Two of these clamp the flat busbars of a 1,000 V switchboard between them and insulate the bars from the frame. Take x along the part from its centre.

- Phases at x = -100, 0 and 100 mm. Each has either two 10 mm bars, centred 10.25 mm either side of the phase line, or three 5 mm bars, at 0 and ±15.5 mm from it. Thick bars meet one face, thin bars the opposite one, never both at once.
- Bars stand on edge, cross the part at right angles and slide in lengthwise by hand.
- Studs up to M12 at x = ±50 mm, with 20 mm sleeves or 20 mm washers entering either face by 5 mm.
- Clamp: 7.5 kN per stud, lasting. Short circuit: 3.3 kN along x per phase.
- Bars reach 100 °C. Creepage 14 mm; flame rating V-0.
- Room: 300 x 40 x 40 mm.

We need 30,000 a year.

A lasting clamp beside 100 °C bars rules out a plastic that creeps, so I compression mould the part in flame-retardant SMC. The tool opens along the studs, with 1° of draft and no slides.

The beam is 270 x 35 x 35 mm. Slots 10.5 mm wide and 10 deep take the thick bars; slots 5.5 wide and 5 deep take the thin ones. Their walls flare by up to 0.8 mm at each mouth to lead a bar in. Ribs 10 mm thick stand between them: 3.3 kN at half the tall rib's height gives about 30 MPa at its root, before the notch effect of the R0.5 corner.

The bores are 13 mm for M12, with 20.4 mm seats in both faces. A washer bears there at 51 MPa. The nearest slot is 21 mm from a seat's rim, against 14 mm of creepage.

Thick SMC cures slowly and may hold voids, so twelve blind pockets and six small cores in the thick-bar slots' floors thin it. The pockets leave a 12 mm web.

The model, in build123d:

```python
"""Insulator."""

from math import radians, tan
from build123d import *

LENGTH, WIDTH, HEIGHT = 270, 35, 35
CORNER_R, MOUTH_R, EDGE_R = 4, 1, 0.8
DRAFT = 1
POLES, POLE_PITCH = 3, 100
WIDE_COUNT, WIDE_SLOT, WIDE_DEPTH = 2, 10.5, 10
NARROW_COUNT, NARROW_SLOT, NARROW_DEPTH = 3, 5.5, 5
RIB = 10
ROOT_R = 0.5  # a bar with corners of R0.25 or more sits flat between the roots
FLARE, FLARE_LENGTH = 0.8, 10  # lead-in on each wall at both mouths
STUD_PITCH, BORE_D, BORE_EDGE_R = 100, 13, 0.6
SEAT_D, SEAT_DEPTH = 20.4, 5
SEAT_ROOT_R = 0.2  # within the washer's play
POCKET_ACROSS, POCKET_CORNER_R = 24, 0.5
INNER_POCKET, INNER_POCKET_PITCH = 11, 40
END_POCKET, END_POCKET_PITCH = 7, 252
TOP_POCKET_DEPTH, BOTTOM_POCKET_DEPTH, POCKET_FLOOR_R = 13, 10, 1.5
CORE_LENGTH, CORE_WIDTH, CORE_DEPTH, CORE_FLOOR_R = 10, 3, 14, 1
RIB_MARK_D, RIB_MARK_Y = 6, 12
END_MARK_D, END_MARK_X, END_MARK_Y = 3, 131.5, 14
MARK_DEPTH = 0.2
WIDE_FLOOR = HEIGHT - WIDE_DEPTH
WAIST = HEIGHT / 2  # where the bores are narrowest
SLOPE = tan(radians(DRAFT))


def beam():
    """The plain beam, drafted one way from its top face, so that no parting line crosses its sides."""
    with BuildPart() as plain:
        with BuildSketch(Plane.XY.offset(HEIGHT)):
            RectangleRounded(LENGTH, WIDTH, CORNER_R)
        extrude(amount=-HEIGHT, taper=DRAFT)
    return plain.part


def bar_slot(width, depth):
    """A slot standing on its floor: parallel in the middle, curving open toward both mouths."""
    x, y = width / 2, WIDTH / 2
    with BuildPart() as slot:
        with BuildSketch():
            with BuildLine():
                quarter = Polyline((x + FLARE, y), (0, y), (0, 0), (x, 0), (x, y - FLARE_LENGTH))
                TangentArc(quarter @ 1, quarter @ 0, tangent=(0, 1))
            make_face()
            mirror(about=Plane.YZ)
            mirror(about=Plane.XZ)
        extrude(amount=depth)
        draft(slot.faces().filter_by(Plane.XY, reverse=True), Plane.XY, -DRAFT)
        fillet(slot.edges().group_by(Axis.Z)[0].filter_by(Axis.X, reverse=True), ROOT_R)
    return slot.part


def pockets(depth):
    """The six pockets of one face: beside the bores and in the end blocks."""
    with BuildPart() as cores:
        with BuildSketch():
            with GridLocations(STUD_PITCH, 0, 2, 1), GridLocations(INNER_POCKET_PITCH, 0, 2, 1):
                Rectangle(INNER_POCKET, POCKET_ACROSS)
            with GridLocations(END_POCKET_PITCH, 0, 2, 1):
                Rectangle(END_POCKET, POCKET_ACROSS)
        extrude(amount=depth, taper=DRAFT)
        fillet(cores.edges().group_by(Axis.Z)[-1].filter_by(Axis.Y), POCKET_FLOOR_R)
        fillet(cores.edges().group_by(Axis.Z)[1], POCKET_CORNER_R)
    return cores.part


def wide_floors():
    """The middle of each wide slot's floor."""
    return [Pos(Z=WIDE_FLOOR) * pole * slot for pole in GridLocations(POLE_PITCH, 0, POLES, 1)
            for slot in GridLocations(WIDE_SLOT + RIB, 0, WIDE_COUNT, 1)]


def floor_cores():
    """The six round-ended cores under the wide slots."""
    with BuildPart() as cores:
        with BuildSketch(*wide_floors()):
            SlotOverall(CORE_LENGTH, CORE_WIDTH, rotation=90)
        extrude(amount=-CORE_DEPTH, taper=DRAFT)
        fillet(cores.edges().group_by(Axis.Z)[0], CORE_FLOOR_R)
    return cores.part


def stud_hole():
    """A bore with its two seats, widening both ways from its waist."""
    bore, seat = BORE_D / 2, SEAT_D / 2
    mouth, rim = bore + (WAIST - SEAT_DEPTH) * SLOPE, seat + SEAT_DEPTH * SLOPE
    with BuildPart() as hole:
        with BuildSketch(Plane.XZ) as half:
            Polygon((0, 0), (rim, 0), (seat, SEAT_DEPTH), (mouth, SEAT_DEPTH), (bore, WAIST), (0, WAIST), align=None)
            fillet(half.vertices().sort_by_distance((mouth, SEAT_DEPTH))[0], BORE_EDGE_R)
            fillet(half.vertices().sort_by_distance((seat, SEAT_DEPTH))[0], SEAT_ROOT_R)
        revolve(axis=Axis.Z)
        mirror(about=Plane.XY.offset(WAIST))
    return hole.part


def ejectors():
    """The ejector pins' tips: one on each narrow rib and end block."""
    rib_x = (NARROW_SLOT + RIB) / 2
    with BuildSketch() as tips:
        with GridLocations(POLE_PITCH, 0, POLES, 1), Locations((-rib_x, -RIB_MARK_Y), (rib_x, RIB_MARK_Y)):
            Circle(RIB_MARK_D / 2)
        with Locations((-END_MARK_X, -END_MARK_Y), (END_MARK_X, -END_MARK_Y)):
            Circle(END_MARK_D / 2)
    return tips.sketch


with BuildPart() as body:
    add(beam())

    # Slots with rounded mouths: thick bars on top, thin bars underneath
    for floor, count, width, depth in (
            (Plane.XY.offset(WIDE_FLOOR), WIDE_COUNT, WIDE_SLOT, WIDE_DEPTH),
            (-Plane.XY.offset(NARROW_DEPTH), NARROW_COUNT, NARROW_SLOT, NARROW_DEPTH)):
        slot = bar_slot(width, depth)
        with Locations(floor), GridLocations(POLE_PITCH, 0, POLES, 1), GridLocations(width + RIB, 0, count, 1):
            add(slot, mode=Mode.SUBTRACT)
        mouths = body.edges(Select.NEW).filter_by_position(Axis.Z, EDGE_R, HEIGHT - EDGE_R)
        fillet(mouths, MOUTH_R)

    # Pockets from both faces, with a thick web between, and cores at the poles
    for face, depth in ((Plane.XY, BOTTOM_POCKET_DEPTH), (-Plane.XY.offset(HEIGHT), TOP_POCKET_DEPTH)):
        add(face * pockets(depth), mode=Mode.SUBTRACT)
    add(floor_cores(), mode=Mode.SUBTRACT)

    # Stud holes between the poles
    hole = stud_hole()
    with GridLocations(STUD_PITCH, 0, 2, 1):
        add(hole, mode=Mode.SUBTRACT)

    # Soft edges round both faces
    levels = body.edges().group_by(Axis.Z)
    fillet(levels[0] + levels[-1], EDGE_R)

    # Ejector marks, sunk so that the face sits flat
    extrude(ejectors(), amount=MARK_DEPTH, mode=Mode.SUBTRACT)

result = body.part
```
